This is the fixed half of a clamp by which a gauge's electronics hold on to its measuring cell. It also carries the circuit board and the case.

The origin is the cell's axis, at the face toward the board; u is across, v toward the front, depth away from the board.

- Cell: a steel tube 17 mm across, which reaches the origin's face.
- Moving jaw, on the −v side: two M3 screws along v at u ±12.5, depth 3.25, which reach 6.3 mm past v 0.35. The halves must never touch.
- Board: 1.5 mm away, with M3 screws at u ±7.5, v 14.3 that project 6.4 mm past the face.
- Case: two bosses that end at v 18.35, at u ±18.5, depth 3. Their 2.5 mm screws come from the −v side and must enter the bosses by 15 of their 22 mm.
- Earth spring: 3 mm wide at u 0, out to v 10.9.

Each clamp screw pulls 500 N, and the case adds 75 N. The block is part of the earth path. 3,000 a year, indoors.

Threads in two directions, a precise seat and conduction to earth suit a metal block. At this volume I mill it from 6061-T6 flat bar and nickel-plate it, so that the contact faces stay conductive.

Half a 17 mm seat is cut in the −v face, which stands 0.35 mm off the axis, so a gap always stays to the jaw. The seat's far edge has a 0.8 mm lead-in.

The block is 6.5 mm thick, so the board's screws bite for 6.4 mm, about two diameters. The clamp holes are threaded 9 mm deep, and their screws use 6.3 mm.

Overall it is 42 mm long, to reach the case's bosses. Beyond u ±15.5 it is cut back to lugs 7 mm thick. That leaves 15 mm of a 22 mm screw for the boss, and opens the way for head and driver. A slot 5 mm wide, out to v 12, clears the earth spring.

The part in build123d (millimetres):

```python
"""Clamp block."""

from build123d import *

SOCKET_D = 17
SOCKET_LEAD = 0.8
CLAMP_L, CLAMP_H, CLAMP_T, CLAMP_GAP, CLAMP_PITCH, CLAMP_THREAD = 31, 18, 6.5, 0.7, 25, 9
BLOCK_L, LUG_H, LUG_Y, LUG_BACK, LUG_HOLE = 42, 7, 18.5, 3, 2.8  # the block's lugs
MOUNTS = [(-7.5, 14.3), (7.5, 14.3)]
RELIEF_W = 5
RELIEF_V = 9.5
M3 = 3
M3_CORE = 2.5
SIDES = (-1, 1)


def clamp_half(length, hole):
    """A bar with half the seat for the cell's socket, a lead-in, and two holes across it."""
    with BuildPart(mode=Mode.PRIVATE) as half:
        with BuildSketch():
            with Locations((0, (CLAMP_GAP + CLAMP_H) / 2)):
                Rectangle(length, CLAMP_H)
        extrude(amount=-CLAMP_T)
        with Locations(Location((0, 0, -CLAMP_T), (180, 0, 0))):
            CounterSinkHole(SOCKET_D / 2, SOCKET_D / 2 + SOCKET_LEAD, counter_sink_angle=90)
        with Locations(CLAMP_HOLES):
            Hole(hole / 2)
    return half.part


CLAMP_HOLES = [Location((side * CLAMP_PITCH / 2, CLAMP_GAP / 2, -CLAMP_T / 2), (90, 0, 0)) for side in SIDES]

with BuildPart() as block:
    add(clamp_half(BLOCK_L, M3_CORE))
    with Locations(CLAMP_HOLES):
        Hole(M3 / 2, CLAMP_THREAD)
    with Locations(MOUNTS):
        Hole(M3 / 2)
    with Locations([Location((side * LUG_Y, 0, -LUG_BACK), (90, 0, 0)) for side in SIDES]):
        Hole(LUG_HOLE / 2)
    with BuildSketch():  # room for the earth spring, and under the lugs
        SlotCenterToCenter(2 * RELIEF_V, RELIEF_W, rotation=90)
        with GridLocations(2 * CLAMP_L, 0, 2, 1):
            Rectangle(CLAMP_L, CLAMP_GAP + 2 * (CLAMP_H - LUG_H))
    extrude(amount=-CLAMP_T, mode=Mode.SUBTRACT)

result = block.part
```
